One channel of a twelve-channel pipette needs a tip cone and a pump barrel that can yield 1.2 mm upward; heights are from the cone's end. The cone is 6.8 mm across at the end and widens 0.07 mm per mm for 13.6 mm; a piston seal works in a 7.5 mm H7 bore between heights 15.7 and 51.5, under a crossbar that comes down to 52.7 only to shed the tips, and stands at 59 when tips are put on and the barrels yield. Neighbours stand at 9 mm pitch, the rack's floor is at 21.5 and a stop plate at 35, and a spring 3 mm outside and 2.2 mm inside presses down with 5.6 N in the nook 4.5 mm along and 5.1 mm across from the axis, on alternate sides of the row. A 3.9 x 6.5 mm filter, changed with tweezers, ends flush with the cone; the cone may be rammed with 40 N, vapour of ethanol gets in, and 36,000 are made a year.

PVDF stands the vapour, slides well and can be reamed. The piece is moulded, with the cone formed in a sleeve so that no parting line crosses the tip's seat. The bore is then drilled and reamed, because draft and sink would spoil the volume.

The barrel is 8.85 mm across, which leaves 0.15 mm to its neighbour and a 0.675 mm wall.

An ear at height 21.5 rests on the floor and carries the spring. Its 2 mm peg centres the spring and ends at 33.8, so it meets the plate after 1.2 mm. The ear's web is 1.2 x 4.6 mm: 40 N at 2.4 mm gives 23 MPa, about half of PVDF's yield. Turned half round, the same piece serves the other side.

The filter is gripped in a 3.8 mm seat. Below it a 5.3 mm mouth, 3 mm deep, leaves 0.7 mm all round for the tweezers.

The part in build123d (millimetres):

```python
"""Cylinder. Cone and barrel in one. The ear rests on the rack's floor; its peg carries the spring and is the inner stop.
The ear is drawn along x; in place the piece is turned 48.6 degrees about its axis, which brings the ear into the nook."""

import math
from build123d import *

DRAFT = 0.6
SLOPE = math.tan(math.radians(DRAFT))
PITCH = 9
CONE_D, CONE_TAPER, CONE_L = 6.8, 0.07, 13.6  # tip cone 1000
BORE, BARREL_D, BORE_Z, BARREL_TOP, LEAD_IN = 7.5, 8.85, 14.9, 52.4, (0.3, 0.8)  # reamed
BORE_DRILL, DRILL_POINT = 7.3, math.tan(math.radians(31))  # the drill goes 0.5 past the reamer
FILTER_D = 3.8
FILTER_L = 6.5
PASSAGE_D = 3
MOUTH_D = 5.3
MOUTH_L = 3
YIELD = 1.2
HEAD_Z = 21.5
NOOK_Y = 5.1  # springs and rods stand in the nooks between the barrels
EAR_R = math.hypot(PITCH / 2, NOOK_Y)
EAR_T = 4.6
PLATE_Z = 35
ON_BASE = (Align.CENTER, Align.CENTER, Align.MIN)


def level(z):
    return Plane.XY.offset(z)


def turned(*profile):
    """The solid of revolution about z of a closed profile of (radius, z)."""
    return Solid.revolve(Face(Wire.make_polygon([(r, 0, z) for r, z in profile])), 360, Axis.Z)


end, barrel, bore, drilled, seat, passage = (d / 2 for d in (CONE_D, BARREL_D, BORE, BORE_DRILL, FILTER_D, PASSAGE_D))
with BuildPart() as cylinder:
    add(turned((MOUTH_D / 2, 0), (end, 0), (end + CONE_L * CONE_TAPER / 2, CONE_L), (barrel, CONE_L + 0.5), (barrel, BARREL_TOP), (bore + LEAD_IN[0], BARREL_TOP),
               (bore, BARREL_TOP - LEAD_IN[1]), (bore, BORE_Z), (drilled, BORE_Z), (drilled, BORE_Z - 0.5), (drilled - 1.2, BORE_Z - 0.5 - 1.2 * DRILL_POINT),
               (passage, FILTER_L + 1), (passage, FILTER_L), (seat, FILTER_L), (seat, MOUTH_L + 0.7), (MOUTH_D / 2 - MOUTH_L * SLOPE, MOUTH_L)))
    chamfer(cylinder.edges().group_by(Axis.Z)[0].sort_by(SortBy.LENGTH)[-1], 0.3)
    with BuildSketch(level(HEAD_Z)):
        with Locations((barrel - 0.4, 0)):
            Rectangle(EAR_R - barrel + 0.4, 1.2, align=(Align.MIN, Align.CENTER))
        with Locations((EAR_R, 0)):
            Circle(1.5)
    extrude(amount=EAR_T)
    with Locations((EAR_R, 0, HEAD_Z)):
        Cylinder(1, PLATE_Z - YIELD - HEAD_Z, align=ON_BASE)

result = cylinder.part
```
